One press of the fingers must free a locked welding clamp. The part that does it sits inside the moving handle, a channel 9 mm wide inside that narrows toward the jaws.

Put the datum on its 3 mm pivot pin, with y toward the jaws and x toward the fixed handle.

- The handle's floor touches it at x = -3.6, y = 17.5.
- The toggle link, 6 mm thick, has a convex face of 55 mm radius, which is nearest at x = -0.1, y = 12 and curves away to x = 3.6 at y = 32. This part must push that face toward +x, starting with high leverage and ending with more travel.
- When the clamp locks, the link lands on this part and squeezes it against the floor with up to 400 N.
- Fingers press toward -x near y = -50, with at most 150 N. The handle's edges there are at x = -8.3.
- The fixed grip begins at x = 16.

It must work in gloves and with dusty pivots. 50,000 a year.

I make this as a shallow channel pressed from 2 mm 16MnCr5, case-hardened because the link rubs on it. Its two walls give bearings on the pin and stiffen a thin part.

The walls' edges form the nose, 3.3 mm above the back. That height fills the space between the link and the handle's floor with 0.2 mm to spare, so the nose is also the toggle's stop. The link lands 12 mm from the pin and the floor backs the nose at 17.5 mm, so of the 400 N the floor takes 400 × 12 / 17.5 = 274 N and the pin 126 N. That bends the lever with 126 × 12 = 1,510 N·mm, about 200 MPa in its channel section, which the hardened steel carries well. The nose reaches to 33 mm from the pin. It first meets the link about 12 mm from the pin, where a press 50 mm out on the tail gives roughly 4:1, and then rolls up the link's face as the force falls.

At the pin the lever is 8.4 mm wide, 0.3 mm clear of the handle on each side, and the nose tapers to 6.6 mm as the handle narrows. The tail widens to 12 mm for a gloved finger. Being wider than the channel, it stops on the handle's edges after about 12 mm. The pin holes are 3.15 mm, drilled in line.

The model, in CadQuery:

```python
"""Release lever."""

import cadquery as cq

C = cq.Vector(-22.3, 112.5)  # link's pivot in the moving handle; C and E are measured on the whole clamp, the lever is drawn about E
E = cq.Vector(-24.5, 63)  # release lever in the moving handle
PIN_D = 3
RUNNING = 0.15
MOVING_T = 2.5
HANDLE = 7
TAIL_L = 14
TAIL_W = 15
SPUR = -2.3
LEVER_T = 2
LEVER_BACK = [(3.2, -53), (1.8, -42), (-1.6, -24), (-3.6, -8), (-3.6, 8), (-3.6, 22), (-3.6, 34)]
LEVER, TAIL = HANDLE - MOVING_T - 0.3, 6
LEVER_HALVES = (TAIL, TAIL, TAIL, 5.7, 5, 4.4, LEVER, LEVER, LEVER, LEVER, 4, 3.8, 3.55, 3.3)
LEVER_ROWS = [(6.7 * k, half, 3.2) for k, half in enumerate(LEVER_HALVES)]
LEVER_END, LEVER_HOLES = -51.5, [(0, 0)]
NOSE, NOSE_L = (C - E).x + SPUR - 0.2, 33  # with room for the trimmed edges of both
LEVER_RIM = [(-15, LEVER_END - 0.5, 0), (5.5, LEVER_END - 0.5, 0), (4.4, -42, 40), (0.3, -19, 40), (0.6, -9, 6),
             (5, 0.5, 4), (NOSE, 7.5, 3), (NOSE, NOSE_L, 1), (-15, NOSE_L, 0)]


def outline(corners):
    """A sketch from corners (x, y, radius)."""
    points = [c[:2] for c in corners]
    sketch = cq.Sketch().polygon(points + points[:1])
    for x, y, r in corners:
        if r:
            sketch = sketch.reset().vertices(cq.selectors.NearestToPointSelector((x, y, 0))).fillet(r)
    return sketch.reset()


def across(line, share):
    """The plane square to a line of the side view, with x to its right."""
    way = line.tangentAt(share)
    return cq.Plane(origin=line.positionAt(share), xDir=cq.Vector(way.y, -way.x, 0), normal=way)


def channel(back, rows, depth, inset):
    """The form of a pressed channel that opens to the right of its back; inset by the wall, its inside."""
    line = cq.Edge.makeSpline([cq.Vector(*p) for p in back])
    sections = []
    for along, half, corner in rows:
        h, r = half - inset, corner - inset
        section = (
            cq.Workplane(across(line, along / line.Length()))
            .moveTo(inset + depth, h)
            .lineTo(inset + r, h)
            .tangentArcPoint((inset, h - r), relative=False)
            .lineTo(inset, r - h)
            .tangentArcPoint((inset + r, -h), relative=False)
            .lineTo(inset + depth, -h)
            .close()
        )
        sections.append(section.val())
    return cq.Workplane(obj=cq.Solid.makeLoft(sections))


def lever_form(inset):
    return channel(LEVER_BACK, LEVER_ROWS, 14, inset)


outside = lever_form(0)
inside = lever_form(LEVER_T)

tail = (
    cq.Workplane("YZ", origin=(0, LEVER_END + TAIL_L, 0))
    .ellipse(TAIL_L, TAIL_W / 2)
    .extrude(30, both=True)
    .moveTo(100, 0)
    .rect(200, TAIL_W)
    .extrude(30, both=True)
)
rim = cq.Workplane("XY").placeSketch(outline(LEVER_RIM)).extrude(20, both=True)
holes = cq.Workplane("XY").pushPoints(LEVER_HOLES).circle((PIN_D + RUNNING) / 2).extrude(20, both=True)

result = outside.intersect(tail).intersect(rim).cut(inside).cut(holes)
```
